This is the hand lever of a toggle latch on a tool chest, 40,000 a year, used with oily hands. Measured down from the lid's seam and out from the case front, it turns on a 3 mm rivet 10 mm down and 8.3 mm out, through ears 8.8 mm across whose shoulders, 6.8 mm out, should stop it at 90 degrees open; shut, it lands on a base 3 mm out that ends 41.5 mm down. It pulls a 1.8 mm wire loop, hooked to a seat 13 mm above the seam and 5.5 mm out, with about 170 N and must then stay shut by itself, while a padlock eye 1 mm thick and 11 mm wide, with a 7 mm hole 13.8 mm out, stands through it 29.5 mm down.

To stay shut, the loop's pull must pass between the rivet and the case. I put the loop's pivot 20.3 mm down and 6.3 mm out. The line up to the seat then passes 2.2 mm inside the rivet, and the tension presses the lever closed.

The lever is a channel of 0.8 mm DC01, 11.2 mm wide, which leaves 0.4 mm beside each ear. The loop's holes are 2.5 mm, so a bent wire end can pass. They are set 0.35 mm low because the wire pulls on their upper edge.

The back is crowned and falls away towards the thumb, so the eye's hole stands clear above it for the shackle. Its slot is 2.2 x 14.4 mm. The end turns out as a thumb tab, 34 mm from the rivet and 2.5 mm past the base. The flanges land on the base, and the nose meets the ears' shoulders at 90 degrees. It is pressed, pierced last and nickel plated.

CAD program (CadQuery, mm):

```python
"""Latch lever."""

import math

import cadquery as cq

LT = 0.8
PAD_H = 3
PAD_R = 2.4
LEVER_PIVOT = (-10, 8.3)
LOOP_PIVOT = (-20.3, 6.3)
BRACKET_T = 1
EYE = (-29.5, 13.8)
EYE_D = 7
LEVER_W, LEVER_OUT, LEVER_TIP, CROWN_R, CROWN_ANGLE, TAB_R, TAB_ANGLE = 11.2, 12.6, -44, 55, 27, 3, 70
WIRE_D = 1.8
LOOP_PLAY = 0.7
PIVOT_D = 3
LEVER_NOSE = -8.5
LEVER_SIDE = [(LEVER_NOSE, 14), (LEVER_NOSE, 10.8), (-6.3, 8.8), (-7.5, 5), (-17, PAD_H + 0.1), (-37.5, PAD_H + 0.1), (-48, 12), (-48, 14)]  # y, z: its flanges land on the base
LEVER_HOLES = [(*LEVER_PIVOT, PIVOT_D + 0.2), (LOOP_PIVOT[0] - LOOP_PLAY / 2, LOOP_PIVOT[1], WIRE_D + LOOP_PLAY)]  # the loop pulls on its holes' upper edge
EYE_SLOT = (EYE[0] + 0.3, BRACKET_T + 1.2, EYE_D + 7.4)  # y, width, length


def polar(center, radius, angle):
    """The point at a radius and an angle in degrees from a centre."""
    a = math.radians(angle)
    return (center[0] + radius * math.cos(a), center[1] + radius * math.sin(a))


def lever_form(inset):
    """The lever's outside (inset 0) or inside: a crowned channel that runs out into the thumb tab."""
    crest = LEVER_PIVOT[0] - 1
    half = LEVER_W / 2 - inset
    crown_r, hollow_r = CROWN_R - inset, TAB_R + inset
    crown = (crest, LEVER_OUT - CROWN_R)
    hollow = polar(crown, CROWN_R + TAB_R, 90 + CROWN_ANGLE)
    start = 270 + CROWN_ANGLE
    end = start - TAB_ANGLE
    hollow_end = polar(hollow, hollow_r, end)
    tab = polar(hollow_end, 14 - 3 * inset, end - 90)
    return (
        cq.Workplane("YZ", origin=(-half, 0, 0))
        .moveTo(-inset, LEVER_OUT - inset)
        .lineTo(crest, LEVER_OUT - inset)
        .threePointArc(polar(crown, crown_r, 90 + CROWN_ANGLE / 2), polar(crown, crown_r, 90 + CROWN_ANGLE))
        .threePointArc(polar(hollow, hollow_r, start - TAB_ANGLE / 2), hollow_end)
        .lineTo(*tab)
        .lineTo(tab[0], 0)
        .lineTo(-inset, 0)
        .close()
        .extrude(2 * half)
        .edges()
        .filter(lambda e: abs(e.Center().x) > 1 and min(e.startPoint().z, e.endPoint().z) > 1)
        .fillet(PAD_R - inset)
    )


side = cq.Workplane("YZ", origin=(-LEVER_W, 0, 0))
lever = (
    side.polyline(LEVER_SIDE)
    .close()
    .extrude(2 * LEVER_W)
    .edges("|X")
    .filter(lambda e: e.Center().z < 13.9)
    .fillet(1.5)
)
for y, z, d in LEVER_HOLES:
    lever = lever.cut(side.moveTo(y, z).circle(d / 2).extrude(2 * LEVER_W))

outline = (
    cq.Workplane("XY")
    .moveTo(0, LEVER_TIP + 25)
    .rect(LEVER_W + 0.4, 50)
    .extrude(2 * LEVER_OUT)
    .edges("|Z")
    .fillet(5.5)
)
eye_slot = (
    cq.Workplane("XY")
    .moveTo(0, EYE_SLOT[0])
    .rect(*EYE_SLOT[1:])
    .extrude(2 * LEVER_OUT)
    .edges("|Z")
    .fillet(0.5)
)

lever = lever.intersect(outline.cut(eye_slot)).intersect(lever_form(0)).cut(lever_form(LT))

result = lever
```
